Inside a mopping robot, this tray separates the removable rear module from the moving mop below. Datum: robot's centre, x left, y rear, floor z = 0.

- It stands on four chassis seats, 10.8 across, tops at z 17.8, screwed from below at (±60, 126) and (±122, 93).
- A sliding plate, z 15.3 to 17.5, has slots 11.2 wide round the first two seats. Keep it from lifting.
- The module's underside is at z 28.2 and its front plate, at y 83, reaches from z 28 to 71.5.
- Two gearmotors stand shaft down at (−45, 68) and (−75, 68), with M1.6 screws 4.5 either side in x. One pushes the mop sideways with up to 25 N; the other moves it to and fro, with about 80 N if it jams in mid-stroke. That force acts at z 10.
- Air ports cross the front from x −35 to 102. The module's two hooks cross it at x ±131.5 to ±138, z 37 to 40. A 5 mm water spigot crosses at x −112, z 59.
- Chassis walls: radius 166.8, and y 146.8 at the rear.

Drips are likely. 150,000 a year.

The tray has to carry the module, hold two motors and keep the sliding plate down, all in a few millimetres of height. One ABS moulding does it.

The floor is 2.2 mm thick, and 3.5 mm behind the to-and-fro motor, with its top at z 28, just under the module. Four bosses reach down to the seats and take the screws. Round the two bosses in the sliding plate's slots stand rings 18 mm across. They end at z 17.8, and since they are wider than the slots, the plate can't rise more than 0.3 mm.

A shelf runs forward to y 59 for the motors. Its holes are 4.2 mm for the shafts and 1.8 mm for the screws, so the push goes through the shelf to the tray's screws.

A plain shelf would be too weak for a jam. 80 N, 17 mm below it, bends it with 1,360 N·mm. About 23 mm of its width would carry this at the front wall, at 75 MPa, and ABS yields at about 40. So a gusset stands on each side of the to-and-fro motor, which is the one at x −45, 1.5 mm thick and 12 mm high, from y 60 to the front wall. The two are 13 mm apart, for a gearbox 12 mm wide. That brings the shelf down to about 10 MPa. The floor behind the wall still takes all of the bending, and the wall is too thin to spread it far: over the same 23 mm, 2.2 mm of floor would again be at 75 MPa. So the floor is 3.5 mm thick from x −90 to −20 and from the wall back to y 136, past the boss at x −60, with its underside at z 24.5, well clear of the sliding plate. That brings it down to 29 MPa. The gussets end at the thin wall and can't lead the bending past it, so the thicker floor also reaches 5 mm forward under their ends.

The front wall is 2.4 mm thick at its foot and 1.6 mm at its top, at z 71. It ends at x ±129, short of the module's hooks. It is split into three lengths, which leaves the air ports and the water spigot free. All features lie along one pull, so the mould needs no side cores.

The model, in build123d:

```python
"""Bay. The floor and front wall of the rear module's bay; the pad's motors stand on its shelf."""

import math
from build123d import *

DRAFT = 0.5
LEAN = math.tan(math.radians(DRAFT))
SKIN = 2.2
SCREW, SMALL = 2.9, 2.2  # thread-forming screws
PILOT = {SCREW: 2.3, SMALL: 1.75}
BOSS = {SCREW: 6.2, SMALL: 4.8}


def both(*points):
    """Each point and its mirror image across x = 0."""
    return [(side * p[0], *p[1:]) for p in points for side in (1, -1)]


FLOOR_Z = 13
BUMPER_Z = 28
BELT_Z = 72
MODULE_Y = 83
SEAT_TOP = FLOOR_Z + SKIN + 2.6
CUP_HALF = 129
STEP_Y = 149
FORK_X = (32.1, 34.5)
SPIGOT = (-112, 59)
BAY_SCREWS = both((60, 126), (122, 93))
SCRUB_AT = (-45, 68)
RACK_AT = (-75, 68)


def rect(x0, x1, y0, y1, r=0):
    with BuildSketch() as s:
        with Locations(((x0 + x1) / 2, (y0 + y1) / 2)):
            RectangleRounded(abs(x1 - x0), abs(y1 - y0), r) if r else Rectangle(abs(x1 - x0), abs(y1 - y0))
    return s.sketch


def pattern(sketch, centres):
    return Sketch([sketch.face().moved(Pos(*c)) for c in centres or [(0, 0)]])


def disc(d, *centres):
    with BuildSketch() as s:
        Circle(d / 2)
    return pattern(s.sketch, centres)


def prism(sketch, a, b, axis="Z", draft=DRAFT):
    """The sketch drawn from level a to level b, narrowing by draft. Along X it is drawn in (y, z), along Y in (x, z)."""
    plane, way = {"X": (Plane.YZ, 1), "Y": (Plane.XZ, -1), "Z": (Plane.XY, 1)}[axis]
    rise, solids = way * (b - a), []
    for face in sketch.faces():
        solid = Solid.extrude(face, (0, 0, rise))
        if draft:
            sides = [f for f in solid.faces() if abs(f.normal_at().Z) < 0.5]
            solid = solid.draft(sides, Plane((0, 0, 0), z_dir=(0, 0, rise)), draft)
        solids.append(solid.moved(plane.offset(way * a).location))
    return Part(solids)


def pad(sketch, a, b, axis="Z", draft=DRAFT):
    add(prism(sketch, a, b, axis, draft), clean=False)


def at_level(edges, level, axis="Z"):
    return ShapeList(edge for edge in edges if all(abs(tuple(edge.position_at(u))["XYZ".index(axis)] - level) < 0.001 for u in (0, 0.4, 1)))


def pocket(sketch, a, b, axis="Z", draft=DRAFT, cove=0):
    """cove: the radius between its floor and its walls."""
    room = prism(sketch, a, b, axis, draft)
    cut(room.fillet(cove, at_level(room.edges(), b, axis)) if cove else room)


def pierce(sketch, a, b, axis="Z"):
    pocket(sketch, a, b, axis, 0)


def cut(*tools):
    add(list(tools), clean=False, mode=Mode.SUBTRACT)


def bosses(points, root, top, screw=SCREW, axis="Z", deep=None):
    """Screw bosses, cored down to the wall that they stand on."""
    way = math.copysign(1, top - root)
    pad(disc(BOSS[screw] + 2 * LEAN * abs(top - root), *points), root - way * 0.5, top, axis)
    pocket(disc(PILOT[screw] + 0.06, *points), top, top - way * (deep or abs(top - root)), axis)


low, wall = BUMPER_Z - SKIN, MODULE_Y - 3
with BuildPart() as p:
    pad(disc(331) & rect(-170, 170, wall, STEP_Y - 2.6), low, BUMPER_Z, draft=0)
    pad(rect(-86, -FORK_X[1] - 1, 59, wall + 1, 0), low, BUMPER_Z, draft=0)
    # when the mop jams, gussets beside its to-and-fro motor stiffen the shelf, and a thicker floor takes the bending on from them
    pad(Sketch() + [rect(SCRUB_AT[0] + s * 6.5, SCRUB_AT[0] + s * 8, 60, wall + 1) for s in (1, -1)], BUMPER_Z - 0.5, BUMPER_Z + 12)
    pad(rect(-90, -20, wall, 136) + rect(-58, -FORK_X[1] - 1, wall - 5, wall + 1), low + 0.5, BUMPER_Z - 3.5, draft=0)
    pad(Sketch() + [rect(a, b, wall, wall + 2.4) for a, b in ((-CUP_HALF, SPIGOT[0] - 6), (SPIGOT[0] + 6, -FORK_X[1] - 1), (102.5, CUP_HALF))], BUMPER_Z - 0.5, BELT_Z - 1)
    pad(disc(18, *BAY_SCREWS[:2]) - disc(14.8, *BAY_SCREWS[:2]), low + 0.5, SEAT_TOP)
    bosses(BAY_SCREWS, low, SEAT_TOP, deep=9)
    pierce(disc(4.2, SCRUB_AT, RACK_AT) + disc(1.8, *[(x + s * 4.5, y) for x, y in (SCRUB_AT, RACK_AT) for s in (1, -1)]), low - 1, BUMPER_Z + 1)

result = p.part
```
